- Job: the backbone of a small quadcopter; it carries four motors, the electronics and, underneath, the battery.
- Datum: centre of the top face, nose toward -y.
- Motors: axes at x ±56.6, y ±56.6 mm. Each base is 14 mm across, with four M2 on a 9 mm circle, screwed from below; a 4 mm shaft clip turns beneath it.
- Four posts on M3 countersunk screws: (±11.4, -23.6) and (±11, 28.5).
- Electronics: four M2 countersunk screws on 20 x 20 mm.
- A 15 x 1 mm strap crosses the top at y = 0 and drops on both sides of a 24 mm wide pad.
- Two 2.4 mm battery wires pass down between the rear posts.
- Nothing may project toward the pack, which is 31 x 60 mm.
- Load: 4 N upward at each motor in flight; 40 N at one motor in a crash, without lasting bend.
- The craft is at its weight limit, so every gram counts.
- 300 a year. We cut no fibre laminate.

Stiffness for little weight, without laminate, points to 7075-T6 sheet, 3 mm thick, routed in one piece.

- Arms are 6 mm wide. A 4 mm brace on each side ties the front and rear motors.
- Channels from below, 3.9 mm wide in the arms, leave a 0.6 mm floor between 1.05 mm walls and save about 7 g in all.
- At 40 N, with the brace ignored, the channelled arm sees 40 x 26 / 4.0 = 260 MPa at 26 mm from the motor. At the arm's root, 55 mm out, about 5.3 mm of metal is left beside the window, and it sees 40 x 55 / 8.0 = 275 MPa. Yield is near 500 MPa. For the whole plate I expect first yield near 50 N, to be tested.
- Countersinks set the screw heads 0.1 mm inside the belly. At the posts they leave only 0.34 mm to the plate's edge, the price of small ears.
- A 4.8 mm hole under each motor clears the shaft clip.
- Slots of 2.5 x 17.5 mm take the strap, and a notch in the tail lets the battery wires down.

Channels and countersinks share the underside, so one set-up does it all.

The part in CadQuery (millimetres):

```python
"""Main plate. z = 0 on its underside; the brief's datum, the top face, is at z = 3."""

import math
import cadquery as cq

WHEELBASE = 160
REACH = WHEELBASE / 2
MOTOR_XY = REACH * math.cos(math.radians(45))
PLATE_T = 3
ARM_W = 6
WAIST_R = 40
PAD_R = 7.2
PAD_BLEND = 1.5
BRACE_X = 57.7
BRACE_W = 4
EAR_R = 3.8  # plate round a post
ROOT_WINDOW = [(23, 22.3), (18.3, 9.5), (11.8, 15.5)]  # lightens each arm's root
WINDOW_R = 1.1
NOSE_WINDOW = (13, 4.5, -21.3)  # width, length, y
TAIL_NOTCH_Y = 21  # lets the battery lead down
SLOT_X, SLOT_W, SLOT_L = 13.5, 2.5, 17.5  # strap slots
M2, M3 = 2, 3
M2_CLEAR, M3_CLEAR = 2.2, 3.2
STACK = 20  # mates with 20 x 20 flight stacks and video transmitters
MOTOR_PCD = 9  # the 9 mm four-hole M2 motor pattern
SHAFT_RELIEF = 4.8
SUNK_HEAD, SUNK = 2.24, 0.1  # mates with ISO 10642: a head is 2.24 d across; it lies this far inside the belly, which the pack is strapped to
CHANNEL_FLOOR, CHANNEL_W = 0.6, 3.9
ARM_CHANNEL = (38, 54, 72.5)  # along the arm: the point of its taper, its full width, its end
BRACE_CHANNEL = (98, 2.4)
WAIST_CHANNEL = (17.8, 15)  # x, length
CORNER_CHANNEL = (9.5, 16.2, 6.6, 3)  # x, y, length and width, between a stack screw and a post
NOSE_CHANNEL = (-25.5, 14, 2.2)  # y, length, width
CROSS_RIB, CROSS_WINDOWS = 1.6, (7.2, 17.5)  # ribs between the stack screws; half width and end of the windows before and behind them
FRONT_POST = (11.4, -23.6)
REAR_POST = (11, 28.5)
ROTORS = [("front right", -1, -1, -120, -1), ("front left", 1, -1, -132, 1), ("rear left", 1, 1, 13, -1), ("rear right", -1, 1, 11, 1)]
STACK_HOLES = [(x * STACK / 2, y * STACK / 2) for x in (-1, 1) for y in (-1, 1)]
POSTS = [(s * x, y) for x, y in (FRONT_POST, REAR_POST) for s in (-1, 1)]
MOTORS = [(sx * MOTOR_XY, sy * MOTOR_XY) for _, sx, sy, _, _ in ROTORS]
MOTOR_HOLES = [(MOTOR_PCD / 2, 0), (0, MOTOR_PCD / 2), (-MOTOR_PCD / 2, 0), (0, -MOTOR_PCD / 2)]
BELOW = cq.Workplane("YX")  # looks down from the underside; its local x is the plate's y


def outline(corners, height=PLATE_T):
    """A prism from corners (x, y, radius)."""
    face = cq.Face.makeFromWires(cq.Wire.makePolygon([cq.Vector(x, y, 0) for x, y, _ in corners], close=True))
    for x, y, radius in corners:
        if radius:
            corner = min(face.Vertices(), key=lambda v: math.dist((v.X, v.Y), (x, y)))
            face = face.fillet2D(radius, [corner])
    return cq.Workplane("XY").add(face.outerWire()).toPending().extrude(height)


def both_sides(corners):
    """The corners of one side, followed by their mirror images."""
    return corners + [(-x, y, r) for x, y, r in reversed(corners)]


def from_corner(edge, x, y):
    """The distance of an upright edge from (x, y), with all quarters folded onto one."""
    center = edge.Center()
    return math.dist((abs(center.x), abs(center.y)), (x, y))


step = ARM_W / 2 * math.sqrt(2)  # an arm's edge, along x from its centre line
tip_in, tip_out = MOTOR_XY - step / 2, MOTOR_XY + step / 2
nose_x, nose_y = FRONT_POST[0] + EAR_R, FRONT_POST[1] - EAR_R
tail_in, tail_x, tail_y = REAR_POST[0] - EAR_R, REAR_POST[0] + EAR_R, REAR_POST[1] + EAR_R
body = both_sides([(nose_x, nose_y, 3), (nose_x, -nose_x - step, 2), (tip_in, -tip_out, 0), (tip_out, -tip_in, 0), (step, 0, WAIST_R),
                   (tip_out, tip_in, 0), (tip_in, tip_out, 0), (tail_x, tail_x + step, 3), (tail_x, tail_y, 3.5), (tail_in, tail_y, 3.5), (tail_in, TAIL_NOTCH_Y, 3)])
hub, side, (half, end) = CROSS_RIB / math.sqrt(2), STACK / 2, CROSS_WINDOWS
(point, full, tip), wide = ARM_CHANNEL, CHANNEL_W / 2
fork = BRACE_X - BRACE_W / 2

# arms, braces and motor pads
plate = (
    outline(body)
    .union(cq.Workplane("XY").rarray(2 * BRACE_X, 1, 2, 1).rect(BRACE_W, 2 * MOTOR_XY).extrude(PLATE_T))
    .edges("|Z")
    .filter(lambda e: from_corner(e, fork, fork - step) < 0.01)
    .fillet(PAD_BLEND)
    .union(cq.Workplane("XY").pushPoints(MOTORS).circle(PAD_R).extrude(PLATE_T))
    .edges("|Z")
    .filter(lambda e: abs(from_corner(e, MOTOR_XY, MOTOR_XY) - PAD_R) < 0.01 and abs(abs(e.Center().y) - MOTOR_XY) > 0.1)
    .fillet(PAD_BLEND)
)

# windows and strap slots
for _, sx, sy, _, _ in ROTORS:
    plate = plate.cut(outline([(sx * x, sy * y, WINDOW_R) for x, y in ROOT_WINDOW]))
for x in (-SLOT_X, SLOT_X):
    slot = cq.Workplane("XY").box(SLOT_W, SLOT_L, PLATE_T, centered=(True, True, False)).edges("|Z").fillet(WINDOW_R)
    plate = plate.cut(slot.translate((x, 0, 0)))
nose_window = cq.Workplane("XY").box(*NOSE_WINDOW[:2], PLATE_T, centered=(True, True, False)).edges("|Z").fillet(2)
plate = plate.cut(nose_window.translate((0, NOSE_WINDOW[2], 0)))
end_window = outline([(0, hub, WINDOW_R), (half, hub + half, 1.5), (half, end, 1.5), (-half, end, 1.5), (-half, hub + half, 1.5)])
side_window = outline([(hub, 0, WINDOW_R), (side, hub - side, WINDOW_R), (side, side - hub, WINDOW_R)])
for angle in (0, 180):
    for window in (end_window, side_window):
        plate = plate.cut(window.rotate((0, 0, 0), (0, 0, 1), angle))

# channels in the underside
depth = PLATE_T - CHANNEL_FLOOR
arm_channel = outline([(point, 0, WINDOW_R), (full, -wide, 20), (tip, -wide, 1.8), (tip, wide, 1.8), (full, wide, 20)], depth)
for angle in (45, 135, 225, 315):
    plate = plate.cut(arm_channel.rotate((0, 0, 0), (0, 0, 1), angle))
plate = (
    plate
    .cut(cq.Workplane("XY").rarray(2 * BRACE_X, 1, 2, 1).slot2D(*BRACE_CHANNEL, 90).extrude(depth))
    .cut(cq.Workplane("XY").rarray(2 * WAIST_CHANNEL[0], 1, 2, 1).slot2D(WAIST_CHANNEL[1], CHANNEL_W, 90).extrude(depth))
    .cut(cq.Workplane("XY").rarray(2 * CORNER_CHANNEL[0], 2 * CORNER_CHANNEL[1], 2, 2).slot2D(*CORNER_CHANNEL[2:], 90).extrude(depth))
    .cut(cq.Workplane("XY").center(0, NOSE_CHANNEL[0]).slot2D(*NOSE_CHANNEL[1:]).extrude(depth))
)

# screw holes
for places, d, clear in ((POSTS, M3, M3_CLEAR), (STACK_HOLES, M2, M2_CLEAR)):
    plate = (
        plate.copyWorkplane(BELOW)
        .pushPoints([(y, x) for x, y in places])
        .cskHole(clear, 2 * (SUNK_HEAD * d / 2 + SUNK), 90)
    )
motor_screws = [(x + dx, y + dy) for x, y in MOTORS for dx, dy in MOTOR_HOLES]
plate = (
    plate
    .cut(cq.Workplane("XY").pushPoints(MOTORS).circle(SHAFT_RELIEF / 2).extrude(PLATE_T))
    .cut(cq.Workplane("XY").pushPoints(motor_screws).circle(M2_CLEAR / 2).extrude(PLATE_T))
)

result = plate
```
